- Bearing for a small rocker that lifts an anti-theft baffle in a vending kiosk.
- It sits in a steel wall 1.2 thick, in a hole of 10.3. Datum: the wall's inner face.
- Steel shaft, 7.1 in diameter. The rocker's near face lies 3.8 inside the datum; a 9 mm washer on the shaft's end lies 10.2 beyond it, on the wall's other side.
- The rocker's arm is 132 long, and a baffle swings past it at 2.5 distance. They must not touch.
- Motion: 17.5 degrees to and fro at each sale, about 10 N.
- Dry room, no upkeep. 500 a year.

Load is no issue here: 10 N on 7.1 x 13.7 mm is 0.1 MPa. Tilt is. The bore is reamed to 7.2, so the shaft has 0.1 of play. Over a guided length of 13.7 that moves the arm's tip by 0.1 x 132 / 13.7, about 1 mm, and the baffle passes at 2.5. A bearing only as long as the wall is thick would let the arm strike it.

C360 brass runs against the steel shaft and turns quickly. The whole piece comes from 15 mm bar in one chucking, with the collar left at bar size. That collar, 3.7 thick, lies inside the wall and keeps the rocker off it. The body is threaded M10 x 1 for a thin nut outside. A relief 1.5 long spans the wall, so the nut can run right up to it. The relief is 8.7 in diameter, so the nut's grip, not the hole, fixes the bush's place. Rocker and washer keep 0.3 of end play.

The part in build123d (millimetres):

```python
"""Rocker bush. Its collar lies inside the bin's wall on z = 0, and keeps the rocker off it."""

from build123d import *

BUSH_D = 10
BUSH_L = 10
BUSH_BORE = 7.2
BUSH_COLLAR = (15, 3.7)
BUSH_CHAMFER = 0.6
BUSH_RELIEF = (8.7, 1.5)

r, bore, (collar, high), (neck, neck_l), c = BUSH_D / 2, BUSH_BORE / 2, BUSH_COLLAR, BUSH_RELIEF, BUSH_CHAMFER
with BuildPart() as bush:
    with BuildSketch(Plane.XZ):
        Polygon((bore, -high), (collar / 2, -high), (collar / 2, 0), (neck / 2, 0), (neck / 2, neck_l), (r, neck_l), (r, BUSH_L - c), (r - c, BUSH_L), (bore, BUSH_L), align=None)
    revolve(axis=Axis.Z)

result = bush.part
```
